Wheel-side half of the gear case that is also the right suspension arm of a robot vacuum. Datum: arm pivot at the joint of the halves; x rearward, y down, z toward the wheel; mm.
- Three 2 mm steel pins at (13.6, -5), (28.3, -10.3), (49.5, -14.1), fixed in this half, ending at z 11, 9.6, 9.6. Their gears are 23.7, 23.6 and 31.2 across and reach z 6.9, 3.2, 6.9.
- Axle at (74, -8) with a gear 37.6 across, up to z 6.9, and a bush 6 x 10 x 6; the other bush is centred at z -4.3. The wheel begins at z 17.
- Motor on the pivot: can 24.4, face at z 8.75, spigot 6.4, two M3 17 apart.
- The arm swings 14° in a 28.2 bore, z 15 to 17.
- Inner half: screws at (-7.4, -13.7), (63.3, -28.8), (54.8, 5.4); its spring tower, 9 wide, rises to y -43.
- Drop switch: as the wheel drops, this half of the tower presses the switch's lever with its rear face, x 4.5, near the top at about z 2 to 3.
- Wheel load 12 N at z 28.5; greased gears, dusty surroundings.
- 100,000 a year.

The motor lies on the pivot, so one sleeve can hold the can and be the journal. Outside it is 28 mm, for the 28.2 bore; inside it clears the 24.4 can, which leaves a wall of about 1.6 mm. A shoulder at z 14.6 keeps the arm from wandering outward.

The case is moulded in ABS, 1.5 mm thick, and its outline follows each gear with about 0.7 mm to spare. All three pins are pressed into this half, in seats of 1.97 mm, so the gears stand in place while the other half is put on.

The overhung wheel loads this half's bush most: 12 x 32.8/14.55 = 27 N, or 0.75 MPa on 6 x 6 mm. A 14 mm boss holds it with 0.05 mm of interference.

Pockets inside take the motor screws' heads. Half of the tower and three lugs with blind pilots complete the joint. Everything opens along z, without slides.

CAD program (FreeCAD, mm):

```python
"""Right outer case."""

import math
import FreeCAD as App
import Part
from FreeCAD import Vector

WALL = 2
THIN = 1.5
DRAFT = 1
SLIGHT = 0.6
PRESS, LEAD_IN = 0.05, 0.35  # interference of press fits, and the chamfer at the mouth of a bore
PILOT = 1.75
BOSS = 4.4
PIN_SEAT = 1.97
ARM_X = 90
PIVOT_Y = -32
PIVOT_Z = 28
TYRE_D = 72
WHEEL_Y = 42
ARM_HALF, ARM_ROOM = 8.75, 7.25  # half the case's width, outside and inside
WHEEL_STAGES = [(0.5, 12, 46), (0.6, 14, 38), (0.8, 17, 37), (0.8, 18, 45)]  # module, pinion, wheel
TRAIN_ANGLE = 20
GEAR_LEVELS = [(6.6, 3.6, -1), (2.9, -0.7, -6.7), (-6.4, -1.4, 6.6)]  # wheel's back, its face, pinion's end
GEAR_PINS = [(-5, 11), (-8.4, 9.6), (-8.4, 9.6)]  # the ends of each pin, which is pressed into the outer half
THRUST = 0.3
AXLE_D = 6
AXLE_BOSS_D, AXLE_BOSS_END, BUSH_D, BUSH_L = 14, 15, 10, 6  # sintered bushes 6 x 10 x 6
SLEEVE_D = 28
TOWER_W = 9
TOWER_H = 43
MOTOR_D = 24.4
MOTOR_PITCH = 17
MOTOR_BOSS_D = 6.4
MODULE = [(77.8, -49.5), (107, -49.5), (107, 1.8), (134.2, 1.8), (134.2, 82.2), (102.3, 82.2), (102.3, 66.5), (77.8, 66.5)]
SIDES = (1, -1)
Z_AXIS = Vector(0, 0, 1)


def polar(r, angle):
    return r * math.cos(math.radians(angle)), r * math.sin(math.radians(angle))


def turned(points):
    """A section drawn in radius and height, revolved about z."""
    corners = [Vector(r, 0, z) for r, z in points]
    section = Part.Face(Part.makePolygon(corners + corners[:1]))
    return section.revolve(Vector(), Z_AXIS, 360)


def post(d, z0, z1, angle=0, at=(0, 0), seam=0):
    """A round of diameter d at z0 that grows by the angle on its way to z1: a boss from its tip, a hole from its floor.
    seam: the direction in which the seam of its side lies."""
    height = abs(z1 - z0)
    near, far = d / 2, d / 2 + height * math.tan(math.radians(angle))
    if angle:
        low, high = (near, far) if z1 > z0 else (far, near)
        body = Part.makeCone(low, high, height)
    else:
        body = Part.makeCylinder(near, height)
    body.rotate(Vector(), Z_AXIS, seam)
    body.translate(Vector(at[0], at[1], min(z0, z1)))
    return body


def lead_in(d, mouth, way, at=(0, 0)):
    """The chamfer of a bore of diameter d, which runs up (1) or down (-1) from its mouth."""
    return post(d - 0.2, mouth + way * (LEAD_IN + 0.1), mouth, 45, at)


def level(edges, z):
    """Those of the edges that lie flat at that height."""
    return [edge for edge in edges
            if abs(edge.CenterOfMass.z - z) < 0.001 and all(abs(v.Z - z) < 0.001 for v in edge.Vertexes)]


def eased(shape, z, radius):
    """The shape with its edges at that height rounded; as a pocket, it leaves a round inside corner."""
    return shape.makeFillet(radius, level(shape.Edges, z))


def centres_apart(stage):
    return stage[0] * (stage[1] + stage[2]) / 2


def casing_radius(stage):
    return stage[0] * (stage[2] / 2 + 1) + 0.7 + THIN


def meeting(a, ra, b, rb, side=1):
    """The point ra from a and rb from b, to the left (1) or right (-1) of the way from a to b."""
    d = math.dist(a, b)
    angle = math.atan2(b[1] - a[1], b[0] - a[0]) + side * math.acos((ra**2 + d**2 - rb**2) / (2 * ra * d))
    return a[0] + ra * math.cos(angle), a[1] + ra * math.sin(angle)


AXLE = (WHEEL_Y - PIVOT_Y, TYRE_D / 2 - PIVOT_Z)
GEAR_1 = polar(centres_apart(WHEEL_STAGES[0]), TRAIN_ANGLE)
GEAR_2 = polar(centres_apart(WHEEL_STAGES[0]) + centres_apart(WHEEL_STAGES[1]), TRAIN_ANGLE)
GEAR_3 = meeting(GEAR_2, centres_apart(WHEEL_STAGES[2]), AXLE, centres_apart(WHEEL_STAGES[3]))
WHEEL_SHAFTS = [(0, 0), GEAR_1, GEAR_2, GEAR_3, AXLE]
CASING = [13, *map(casing_radius, WHEEL_STAGES)]
ARM_SCREWS = [(-7.4, 13.7), *(meeting(GEAR_3, CASING[3] + 2.4, AXLE, CASING[4] + 2.4, side) for side in SIDES)]
WHEEL_MOTOR_SCREWS = [polar(MOTOR_PITCH / 2, TRAIN_ANGLE + 90 * side) for side in SIDES]


def tower(t, height):
    """The drafted tower, its sides moved in by t."""
    lean = height * math.tan(math.radians(DRAFT))
    x, y0, y1 = TOWER_W / 2 - t, t, TOWER_H - t
    body = Part.makeWedge(-x, 0, -y1, -y1 + lean, -x + lean,
                          x, height, -y0, -y0 - lean, x - lean)
    body.rotate(Vector(), Vector(1, 0, 0), 90)
    return body


def arm_shell(t=0):
    """One half of the case, from the joint toward the wheel."""
    height = ARM_HALF - t
    # each seam lies inside the neighbouring round
    rounds = [post(2 * (radius - t), 0, height, -DRAFT, centre, 180 if centre == AXLE else 0)
              for centre, radius in zip(WHEEL_SHAFTS, CASING)]
    half = rounds[0].multiFuse(rounds[1:] + [tower(t, height)]).removeSplitter()
    if t:
        half = eased(half, height, t / 2)
    return half


def arm_lugs(z):
    """The screw lugs, each tied back into the case."""
    roots = [(0, 4), *2 * [((GEAR_3[0] + AXLE[0]) / 2 - 2, (GEAR_3[1] + AXLE[1]) / 2)]]
    low = 2.5
    high = low - z * math.tan(math.radians(DRAFT))
    lugs = []
    for at, root in zip(ARM_SCREWS, roots):
        length = math.dist(at, root)
        section = Part.makePolygon([Vector(0, -low, 0), Vector(0, low, 0), Vector(0, high, z),
                                    Vector(0, -high, z), Vector(0, -low, 0)])
        bar = Part.Face(section).extrude(Vector(length, 0, 0))
        end = Part.makeCone(low, high, z, Vector(length, 0, 0), Z_AXIS, 180)
        end.rotate(Vector(length, 0, 0), Z_AXIS, -90)
        lug = bar.fuse(end).removeSplitter()
        lug.rotate(Vector(), Z_AXIS, math.degrees(math.atan2(at[1] - root[1], at[0] - root[0])))
        lug.translate(Vector(root[0], root[1], 0))
        lugs.append(lug)
    return lugs


def press_seat(d, floor, mouth, at):
    """Straight where it grips a bush or pin; one over 4 deep is drafted from there to the chamfered mouth."""
    way = math.copysign(1, floor - mouth)
    land = floor - way * 2.8
    seat = post(d, floor, land, at=at)
    seat = seat.fuse(post(d, land, mouth, DRAFT if abs(floor - mouth) > 4 else 0, at)).removeSplitter()
    return seat.fuse(lead_in(d + PRESS, mouth, way, at)).removeSplitter()


def make_left_outer_case():
    thrust = MODULE[1][0] - WALL - ARM_X - 0.4
    faces = [max(levels) + THRUST + 0.15 for levels in GEAR_LEVELS]

    case = arm_shell().multiFuse(arm_lugs(ARM_HALF - 0.3)).removeSplitter()
    sleeve = turned([(0, 0), (CASING[0] + 0.1, 0), (SLEEVE_D / 2 + 1, ARM_ROOM), (SLEEVE_D / 2 + 0.85, thrust),
                     (SLEEVE_D / 2, thrust), (SLEEVE_D / 2, thrust + 3), (0, thrust + 3)])
    case = case.fuse(sleeve).removeSplitter()
    bosses = [post(AXLE_BOSS_D, AXLE_BOSS_END, ARM_HALF - 1, SLIGHT, AXLE)]
    bosses += [post(BOSS, end + 1.1, ARM_HALF - 1, DRAFT, at, 180) for at, (_, end) in zip(WHEEL_SHAFTS[1:], GEAR_PINS)]
    case = case.multiFuse(bosses).removeSplitter()

    case = case.cut(arm_shell(THIN)).removeSplitter()
    case = case.multiFuse([post(BOSS, face, ARM_ROOM + 0.5, DRAFT, at)
                           for at, face in zip(WHEEL_SHAFTS[1:], faces)]).removeSplitter()

    holes = [eased(post(MOTOR_D + 0.2, ARM_HALF, thrust + 4, SLIGHT), ARM_HALF, THIN / 2),
             post(MOTOR_BOSS_D + 0.1, 0, ARM_HALF + 1)]
    for at in WHEEL_MOTOR_SCREWS:
        holes += [post(3.2, 0, ARM_HALF + 1, at=at), post(5.7, ARM_ROOM, 0, at=at)]  # with room for their heads
    holes += [press_seat(BUSH_D - PRESS, ARM_ROOM + BUSH_L, ARM_ROOM, AXLE),
              post(AXLE_D + 1, 0, AXLE_BOSS_END + 1, at=AXLE)]
    holes += [press_seat(PIN_SEAT, end, face, at) for at, face, (_, end) in zip(WHEEL_SHAFTS[1:], faces, GEAR_PINS)]
    holes += [post(PILOT - 0.05, 5.1, 0, SLIGHT, at) for at in ARM_SCREWS]
    for hole in holes:
        case = case.cut(hole)
    return case.removeSplitter()


result = make_left_outer_case().mirror(Vector(), Vector(0, 1, 0))
Part.show(result)
```
